Oil leaves our gear pump sideways through a port that also contains a check valve. Design the fitting that closes this port, holds the valve's spring, limits its ball and connects the delivery tube.

Depths are from the pump's outer face, along the port.
- Thread M10 x 1, 9.5 mm deep; then 9 mm bore to 12.5 mm; then 6 mm bore to the ball's seat.
- Ball: 5 mm, its centre at 14.4 mm when shut. It should lift about 1 mm.
- Spring: 4 mm outside, from 12.5 mm (on the ball) to 4 mm.

Outside, a 6 mm copper tube arrives on the same axis and ends 3 mm from the face. Its bought M10 x 1 nut has 7.5 mm of thread and drives a sleeve, 8 mm across with 60 degree cones.

Flow is up to 250 cm3/min at 15 bar, 21 at most. It must pass freely with the ball fully open. The fitting is under oil. 4,000 a year.

One turned brass piece does all four jobs. It starts as 14 mm hexagon bar, which leaves 2 mm of wall outside the tube nut's thread.

Inward, an 8 mm long M10 x 1 stud carries a nose 7.5 mm across and 4 mm long. The nose has a 4.2 mm bore, 8 mm deep, which guides the spring and ends where the spring must. The ball meets the mouth of this bore after 1 mm of lift.

There the ball would shut the very bore that the oil needs. A 2 mm cross hole through the nose lets oil round it: two openings with 6.3 mm2 together, close to the 7.1 mm2 of the 3 mm bore beyond. At 250 cm3/min the oil passes them at 0.7 m/s.

Outward, the 16 mm hexagon holds the tube port: thread, a 60 degree cone for the sleeve and a 6.1 mm socket, 13 mm deep, where the tube bottoms. Thread sealant seals the stud and locks it.

CAD program (FreeCAD, mm):

```python
"""Check fitting. z = 0 is the pump's outer face and z points outward, so depths in the port are negative."""

import math
import FreeCAD as App
import Part
from FreeCAD import Vector

POINT = math.tan(math.radians(31))  # height of a 118 degree drill point for each mm of radius
RELIEF_W, RELIEF_DEPTH = 1.5, 0.7  # thread relief; its depth in pitches
SEAT_D = 3
HEX, PORT_D, PORT_PITCH, STUD_L = 14, 10, 1, 8  # M10 x 1 studs as DIN 3852, sealed and locked with thread sealant
FITTING_L, NOSE_D, NOSE_L, NOSE_BORE, NOSE_BORE_L = 16, 7.5, 4, 4.2, 8
SOCKET_D, TUBE_THREAD, TUBE_DRILL, SOCKET_L = 6.1, 7.5, 9, 13  # M10 x 1 compression port for 6 mm tube
CONE_D, CONE_ANGLE = 8.2, 60  # seat, sleeve and nut have the same cone
CONE_RUN = 0.5 / math.tan(math.radians(CONE_ANGLE / 2))  # length for each mm of diameter
CONE_TOP = TUBE_DRILL + POINT * (PORT_D - PORT_PITCH - CONE_D) / 2
CONE_END = CONE_TOP + CONE_RUN * (CONE_D - SOCKET_D)


def turned(*points):
    """A solid of revolution about z from (radius, height) corners."""
    corners = [Vector(r, 0, z) for r, z in points]
    profile = Part.Face(Part.makePolygon(corners + corners[:1]))
    return profile.revolve(Vector(0, 0, 0), Vector(0, 0, 1), 360)


def tube_port():
    """Compression port: thread for the nut, cone for the sleeve, socket for the tube."""
    r, drill_r, socket_r = PORT_D / 2, (PORT_D - PORT_PITCH) / 2, SOCKET_D / 2
    return turned(
        (0, 0),
        (r, 0),
        (r, -TUBE_THREAD),
        (drill_r, -TUBE_THREAD),
        (drill_r, -TUBE_DRILL),
        (CONE_D / 2, -CONE_TOP),
        (socket_r, -CONE_END),
        (socket_r, -SOCKET_L),
        (0, -SOCKET_L - POINT * socket_r),
    )


def stud(d, length, pitch=1):
    """A male thread from z = 0 downward, with its relief and chamfer."""
    r, root = d / 2, d / 2 - RELIEF_DEPTH * pitch
    return turned((0, 0), (root, 0), (root, -RELIEF_W), (r, -RELIEF_W), (r, r - root - length), (root, -length), (0, -length))


def hexagon(flats, height):
    r = flats / 2 / math.cos(math.radians(30))
    corners = [Vector(r * math.cos(math.radians(a)), r * math.sin(math.radians(a)), 0) for a in range(0, 360, 60)]
    return Part.Face(Part.makePolygon(corners + corners[:1])).extrude(Vector(0, 0, height))


NOSE_HOLE, NOSE_HOLE_Z = 2, -STUD_L - NOSE_L / 2

tip = -STUD_L - NOSE_L
fitting = hexagon(HEX, FITTING_L).multiFuse([
    stud(PORT_D, STUD_L),
    Part.makeCylinder(NOSE_D / 2, -tip, Vector(0, 0, tip)),
]).removeSplitter()
fitting = fitting.cut(tube_port().translated(Vector(0, 0, FITTING_L)))
fitting = fitting.cut(Part.makeCylinder(NOSE_BORE / 2, NOSE_BORE_L, Vector(0, 0, tip)))
fitting = fitting.cut(Part.makeCylinder(SEAT_D / 2, FITTING_L - tip, Vector(0, 0, tip)))
# lets the oil by when the ball lies on the nose
fitting = fitting.cut(Part.makeCylinder(NOSE_HOLE / 2, 2 * NOSE_D, Vector(0, -NOSE_D, NOSE_HOLE_Z), Vector(0, 1, 0)))

result = fitting.removeSplitter()
Part.show(result)
```
